This part drives a small robot's rubber track from a gear motor, with up to 0.147 N m. Its shaft is 5.4 mm in diameter with two flats 3.7 mm apart, stands 9 mm out of the gearbox and has a blind hole for a 2.2 mm tapping screw with a 4.2 mm head. The track's centre line lies 0.2 mm beyond the shaft's end; its links are 5.2 mm long at 1.3 mm above the face that lies on the wheel, each with a tooth 2.5 mm wide, 2.2 mm high and 2.2 mm long at its root, and 20 links go to a turn. A flat disc, 2 mm thick with a 6.6 mm bore and two 2.4 mm holes 12 mm apart, closes the outer side and must be centred and screwed on, on 4,000 units a year.

Twenty links of 5.2 mm give a pitch radius of 16.55 mm; less 1.3 mm, that asks for a rim 30.5 mm in diameter, and it is made 30.6 mm. Pockets 2.6 mm deep narrow from 3.4 to 2.6 mm, so a tooth's tip can swing in and out.

The separate disc leaves the pockets open on one side, and the piece moulds without slides. Acetal suits the rubbing teeth. Behind the 2 mm web the rim is cored out to a 1.5 mm wall under the pockets.

The hub holds the shaft's flats over 6.7 mm and is 0.06 mm tight on them. Peak pressure at full torque is 3 x 147 / (2 x 1.97² x 6.7) = 8.5 MPa.

The shaft's end bears on the web, and the screw clamps it there. A 6.4 mm spigot centres the disc, and its 4.6 mm bore takes the screw's head. Two bosses with 1.7 mm pilots take the disc's screws.

CAD program (FreeCAD, mm):

```python
"""Sprocket toothed disc. The shaft's end bears on z = 0, in a blind hub; the web lies above it, and teeth and rim are cored out from below."""

from math import radians, tan

import FreeCAD as App
import Part
from FreeCAD import Vector

GAP = 78  # between the robot's two side boards, which carry the gear motors
BOARD_T = 1.6
INSIDE = GAP / 2
OUTSIDE = INSIDE + BOARD_T
BEARING_W = 4
WASHER_T = 2
SPACER_L = 3.2
LEAD_IN = 0.3
TRACK_Y = OUTSIDE + WASHER_T + BEARING_W + SPACER_L / 2
DISC_D, DISC_T, TOOTHED_T = 30.6, 2, 3.6
SPROCKET_TEETH = 20  # at the track's pitch of 5.2
POCKET_MOUTH, POCKET_FLOOR, POCKET_DEPTH, POCKET_R = 3.4, 2.6, 2.6, 0.4  # room for a tooth's tip to swing in and out
DISC_SCREWS, DISC_HOLE, HEAD_ROOM = 12, 2.4, 4.6
BOSS_D = 4.4
BOSS_PILOT = 1.7
SPROCKET_WALL, SPROCKET_HUB_D, SPROCKET_HUB_L, ROOT_R = 1.5, 9, 7, 0.5
SPIGOT_D = 6.4
SPIGOT_H = 1.6
SHAFT_PLAY, FLATS_GRIP = 0.05, 0.06  # the hub slips over the shaft's diameter and is tight on its flats
SHAFT_D = 5.4
SHAFT_FLATS = 3.7
SHAFT_OUT = 9
DRAFT = 1


def hanging_boss(d, length):
    """A moulded boss that tapers downward from d."""
    return Part.makeCone(d / 2 - length * tan(radians(DRAFT)), d / 2, length, Vector(0, 0, -length))


SHAFT_END = INSIDE + SHAFT_OUT  # the toothed disc's web is screwed against it
DISC_Y = TRACK_Y + TOOTHED_T / 2

rim, floor, face = DISC_D / 2, DISC_D / 2 - POCKET_DEPTH, DISC_Y - SHAFT_END
shoulder, lean = face - TOOTHED_T, tan(radians(DRAFT))
depth, room = DISC_T - shoulder, floor - SPROCKET_WALL
top = face + SPIGOT_H
screws = [Vector(-DISC_SCREWS / 2, 0, 0), Vector(DISC_SCREWS / 2, 0, 0)]

# the pockets' flanks run on past the rim, to twice the depth
outer, half = floor + 2 * POCKET_DEPTH, POCKET_MOUTH - POCKET_FLOOR / 2
pocket = Part.Face(Part.makePolygon([
    Vector(floor, -POCKET_FLOOR / 2, shoulder),
    Vector(outer, -half, shoulder),
    Vector(outer, half, shoulder),
    Vector(floor, POCKET_FLOOR / 2, shoulder),
    Vector(floor, -POCKET_FLOOR / 2, shoulder),
])).extrude(Vector(0, 0, TOOTHED_T))
disc = Part.makeCylinder(rim, TOOTHED_T, Vector(0, 0, shoulder))
disc = disc.cut([pocket.rotated(Vector(0, 0, 0), Vector(0, 0, 1), i * 360 / SPROCKET_TEETH) for i in range(SPROCKET_TEETH)])
# only the upright edges have their centres at half height
disc = disc.makeFillet(POCKET_R, [e for e in disc.Edges if abs(e.CenterOfMass.z - shoulder - TOOTHED_T / 2) < 0.01])

disc = disc.fuse(hanging_boss(DISC_D, DISC_T).translated(Vector(0, 0, shoulder))).removeSplitter()  # plain rim, the outer disc's twin
disc = disc.cut(Part.makeCone(room, room - depth * lean, depth, Vector(0, 0, -depth)))
bosses = [hanging_boss(BOSS_D, depth).translated(p) for p in screws]
disc = disc.multiFuse([hanging_boss(SPROCKET_HUB_D, SPROCKET_HUB_L)] + bosses).removeSplitter()
disc = disc.makeFillet(ROOT_R, [e for e in disc.Edges if abs(e.CenterOfMass.z) < 0.01])
for p in screws:
    disc = disc.cut(Part.makeCylinder(BOSS_PILOT / 2, 2 * SPROCKET_HUB_L, p - Vector(0, 0, SPROCKET_HUB_L)))

spigot = Part.makeCone(SPIGOT_D / 2, SPIGOT_D / 2 - SPIGOT_H * lean, SPIGOT_H, Vector(0, 0, face))
spigot = spigot.cut(Part.makeCylinder(HEAD_ROOM / 2, SPIGOT_H, Vector(0, 0, face)))  # the shaft screw's head lies sunk
disc = disc.fuse(spigot).removeSplitter()
disc = disc.makeChamfer(LEAD_IN, [e for e in disc.Edges if e.CenterOfMass.z > top - 0.01 and e.Curve.Radius > HEAD_ROOM / 2 + 0.01])

flats = SHAFT_FLATS - FLATS_GRIP
shaft = Part.makeCylinder((SHAFT_D + SHAFT_PLAY) / 2, SPROCKET_HUB_L, Vector(0, 0, -SPROCKET_HUB_L))
shaft = shaft.common(Part.makeBox(flats, 2 * SHAFT_D, SPROCKET_HUB_L, Vector(-flats / 2, -SHAFT_D, -SPROCKET_HUB_L)))  # the TT shaft's 5.4 x 3.7
disc = disc.cut(shaft)
# the hub's own edge is far longer than the four around the shaft
disc = disc.makeChamfer(LEAD_IN, [e for e in disc.Edges if e.CenterOfMass.z < 0.01 - SPROCKET_HUB_L and e.Length < SHAFT_D])
disc = disc.cut(Part.makeCylinder(DISC_HOLE / 2, 2 * SPROCKET_HUB_L, Vector(0, 0, -SPROCKET_HUB_L)))

result = disc
Part.show(result)
```
